A spherical bearing sits on the end of a shaft that carries an aircraft engine, and this piece keeps it there under an M10 screw with a 16.6 mm lock washer. The bearing's inner ring has a 20 mm bore and a flat end face out to 24.2 mm, and the shaft's tapped end lies 0.2 mm behind that face. Around it, the bearing's outer ring, 12 mm wide and open to 26.5 mm, and the engine's plate, with a 31 mm opening, tilt together by 9 degrees about a point 8 mm behind the inner ring's face. The outer ring's edge then comes level with that face, so anything over 24.3 mm across would touch it; it is outdoor equipment, needing 80 pieces a year.

The lock washer is smaller than the bearing's bore, so something has to bridge from the screw to the ring. A plain disc 24 mm across does it: it covers the inner ring's end face almost to its edge and, set central, stays clear of the tilting outer ring and plate.

Because the shaft ends 0.2 mm short, the disc first presses on the ring, which is what clamps it. The screw's force then tries to dish the disc between washer and ring, so it is 42CrMo4 and not mild steel. It is 3 mm thick, and can dish by only 0.2 mm before it meets the shaft's end.

The 10.5 mm bore keeps it central on the screw, to 0.25 mm a side; at worst, its edge then meets the outer ring in the last 0.1 degree of tilt. That misses the full 9 degrees, so the disc must come down to 23 mm across: 0.25 mm off centre, it then reaches no further than a central one of 23.5 mm, inside the 24.3 mm, and still bears on the inner ring all round. The outer edge has a 0.5 mm chamfer on the screw's side; the side toward the ring stays sharp and flat, for the full bearing face.

It is turned and drilled from bar, parted off and zinc plated.

The model, in FreeCAD:

```python
"""Retainer."""

import FreeCAD as App
import Part
from FreeCAD import Vector

# A profile of (diameter, z), revolved.
profile = [(10.5, 0), (24, 0), (24, 2.5), (23, 3), (10.5, 3)]

points = [Vector(d / 2, 0, z) for d, z in profile]
face = Part.Face(Part.makePolygon(points + points[:1]))
result = face.revolve(Vector(0, 0, 0), Vector(0, 0, 1), 360)

Part.show(result)
```
